Job: join four steel rings to a motor shaft and keep them centred at 5,800 rpm, upright axis, in a toy.

Heights count from the underside of the outer rim that closes the rotor. The rings are 78 outside, 66 inside and 2 thick, stacked from 1.5 to 9.5, each with four 3 mm square notches centred on the bore's edge. The rim's floor lies under them, 1.5 thick, with a 65.4 bore that widens to 67.4 over its lowest 0.7. It must be held up against the rings.

The shaft is 2.0, with a knurl of 2.2 from 4.7 to 10.2 and a collar, 4 across, whose lower face is at 10.9. A thrust washer, 5 across, has its top at −0.7. The deck above starts at 13.8.

After assembly the rotor is balanced from above with a 2.5 mm drill into the steel. Lamps light it from above too. 200,000 a year; no side slides.

The steel gives the inertia, so this piece should be light and true. I mould it in ABS, which can be reshaped by heat and lets me close the rotor without screws. Three gates round the hub make it shrink evenly.

A 1.4 mm disc covers the rings, with six 17 mm holes to save weight and six ribs beneath. The hub is 11.6 mm long, so the press fit holds the rotor square. Its 1.98 bore centres on the smooth shaft, and the knurl only grips.

The rings slide over a skirt. Twelve small crush ribs bite 0.2 mm at their roots and centre each ring by its bore, while four keys in the notches only drive. The skirt passes through the rim, and its end is swaged hot into a bead 1 mm wide and 0.7 high, which fills the rim's recess.

Twelve 3 mm holes over the steel let the balancing drill through.

The part in CadQuery (millimetres):

```python
"""Flywheel carrier. Origin on the axis, level with the rim's underside. As moulded the skirt ends straight."""

import math
import cadquery as cq

WALL = 1.4
RIB = 1.0
DRAFT = 0.7
ROOT_R, RIB_ROOT_R = 0.6, 0.4  # inside corners of walls and bosses, and of ribs
LEAD_IN = 0.3
TIGHT, CRUSH, SLIP, RUN, WIDE = 0.05, 0.2, 0.1, 0.2, 0.6  # on the diameter; crush is what a rib, key or knurl gives up
STACK_PLAY = 0.3
FRAME_TOP = 47.2
RING_R = 46.0
KNURL_BORE = 1.98
BUSH_FLANGE_H = 0.6
WASHER_T = 0.3
FLY_LOW = 48.8
FLY_H = 10.9
FLY_FLOOR = 1.5
FLY_HOLES, FLY_HOLE_D, FLY_HOLE_R = 6, 17.0, 22.0
TRIM_HOLES, TRIM_HOLE_D, TRIM_HOLE_R = 12, 3.0, 36.2  # the weights are drilled through these, to balance the flywheel
FLY_HUB_D, FLY_HUB_LOW, FLY_RIB_H, FLY_GUSSET_R = 5.6, FRAME_TOP + BUSH_FLANGE_H + WASHER_T, 2.8, 14.0
WEIGHTS, WEIGHT_D, WEIGHT_BORE, WEIGHT_T, WEIGHT_KEYS, WEIGHT_KEY_W, WEIGHT_KEY_R = 4, 78.0, 66.0, 2.0, 4, 3.0, 0.6
PILOT_RIBS, PILOT_RIB_D, PILOT_RIB_BITE, BEAD_W, BEAD_H = 12, 1.4, 0.2, 1.0, 0.7  # the draft leaves 0.1 of the bite at the lowest weight
SKIRT_R, SKIRT_ROOT_R = (WEIGHT_BORE - WIDE - RUN) / 2, 0.3  # the outer root ends inside the bore of the top weight
SLOPE = math.tan(math.radians(DRAFT))


def turned(profile):
    """Revolves an outline of (radius, z) about the upright axis."""
    return cq.Workplane("XZ").polyline(profile).close().revolve(360, (0, 0, 0), (0, 1, 0))


def boss(d, root, tip, edge=0.0):
    """A drafted round from z = root to z = tip, its far edge broken."""
    r, way = d / 2 - abs(tip - root) * SLOPE, math.copysign(1, tip - root)
    end = [(r, tip - way * edge), (r - edge, tip)] if edge else [(r, tip)]
    return turned([(0, root), (d / 2, root), *end, (0, tip)])


swaged = True

under, hub_low = FLY_FLOOR + WEIGHTS * WEIGHT_T, FLY_HUB_LOW - FLY_LOW
top_r, bead_r, lean = WEIGHT_D / 2, SKIRT_R + BEAD_W, under * SLOPE
inner_r = SKIRT_R - WALL + lean
stock = BEAD_H * (bead_r**2 - SKIRT_R**2) / (SKIRT_R**2 - inner_r**2)
end = [(SKIRT_R, BEAD_H), (bead_r, BEAD_H), (bead_r, 0), (inner_r, 0)] if swaged else [(SKIRT_R, -stock), (inner_r, -stock), (inner_r, 0)]

# The rim's underside, facing down
underside = cq.Plane(origin=(0, 0, under), xDir=(1, 0, 0), normal=(0, 0, -1))

spoke = cq.Workplane(underside).rect(2 * SKIRT_R - WALL, RIB + RUN).extrude(under - FLY_FLOOR, taper=DRAFT)
spokes = boss(FLY_HUB_D, under, FLY_FLOOR)
for k in range(FLY_HOLES // 2):
    spokes = spokes.union(spoke.rotate((0, 0, 0), (0, 0, 1), k * 360 / FLY_HOLES))
spokes = (
    spokes.edges()
    .filter(lambda e: e.BoundingBox().zlen > FLY_RIB_H and math.hypot(e.Center().x, e.Center().y) < FLY_HUB_D)
    .fillet(ROOT_R)
)

# The spokes stand on a plate while their roots are rounded into it
plate = cq.Workplane(origin=(0, 0, under + WALL / 2)).box(4 * RING_R, 4 * RING_R, WALL)
spokes = (
    spokes.union(plate)
    .edges()
    .filter(lambda e: abs(e.Center().z - under) < TIGHT and math.hypot(e.Center().x, e.Center().y) < RING_R)
    .fillet(RIB_ROOT_R)
    .cut(plate)
)
gusset = turned([(0, FLY_FLOOR), (FLY_HUB_D / 2, FLY_FLOOR), (FLY_GUSSET_R, under - FLY_RIB_H), (SKIRT_R, under - FLY_RIB_H), (SKIRT_R, under), (0, under)])

disc = turned([(0, FLY_H), (top_r, FLY_H), (top_r, under), (SKIRT_R + lean, under), (SKIRT_R, FLY_FLOOR), *end, (SKIRT_R - WALL, under), (0, under)])
disc = disc.edges(">Z").fillet(2 * LEAD_IN)
disc = (
    disc.edges("%CIRCLE")
    .filter(lambda e: abs(e.Center().z - under) < TIGHT and e.radius() < SKIRT_R)
    .fillet(ROOT_R)
)
disc = (
    disc.edges("%CIRCLE")
    .filter(lambda e: abs(e.Center().z - under) < TIGHT and SKIRT_R < e.radius() < bead_r)
    .fillet(SKIRT_ROOT_R)
)

fly_holes = (
    cq.Workplane(origin=(0, 0, under))
    .polarArray(FLY_HOLE_R, 180 / FLY_HOLES, 360, FLY_HOLES)
    .circle(FLY_HOLE_D / 2)
    .extrude(FLY_H - under)
)
trim_holes = (
    cq.Workplane(origin=(0, 0, under))
    .polarArray(TRIM_HOLE_R, 0, 360, TRIM_HOLES)
    .circle(TRIM_HOLE_D / 2)
    .extrude(FLY_H - under)
)

# Crush ribs centre each weight by its bore, and are cut in the same steel as the hub's pin; the keys only drive
rib = boss(PILOT_RIB_D, under, FLY_FLOOR - SLIP, 2 * LEAD_IN)
ribs = (
    cq.Workplane()
    .polarArray(WEIGHT_BORE / 2 + PILOT_RIB_BITE - PILOT_RIB_D / 2, 180 / PILOT_RIBS, 360, PILOT_RIBS)
    .eachpoint(rib.val())
)
key_outline = cq.Sketch().rect(WEIGHT_KEY_W - 2 * RUN, WEIGHT_KEY_W - SLIP).vertices().fillet(WEIGHT_KEY_R + CRUSH)
key = cq.Workplane(underside).placeSketch(key_outline).extrude(under - FLY_FLOOR - STACK_PLAY, taper=DRAFT)
keys = cq.Workplane().polarArray(WEIGHT_BORE / 2, 0, 360, WEIGHT_KEYS).eachpoint(key.val())

# The hub's bore, with a lead-in at its mouth
bore = turned([(0, FLY_H), (KNURL_BORE / 2 + LEAD_IN, FLY_H), (KNURL_BORE / 2, FLY_H - LEAD_IN), (KNURL_BORE / 2, hub_low), (0, hub_low)])

result = (
    spokes.intersect(gusset)
    .union(disc)
    .union(boss(FLY_HUB_D, under, hub_low))
    .cut(fly_holes)
    .cut(trim_holes)
    .union(ribs)
    .union(keys)
    .cut(bore)
)
```
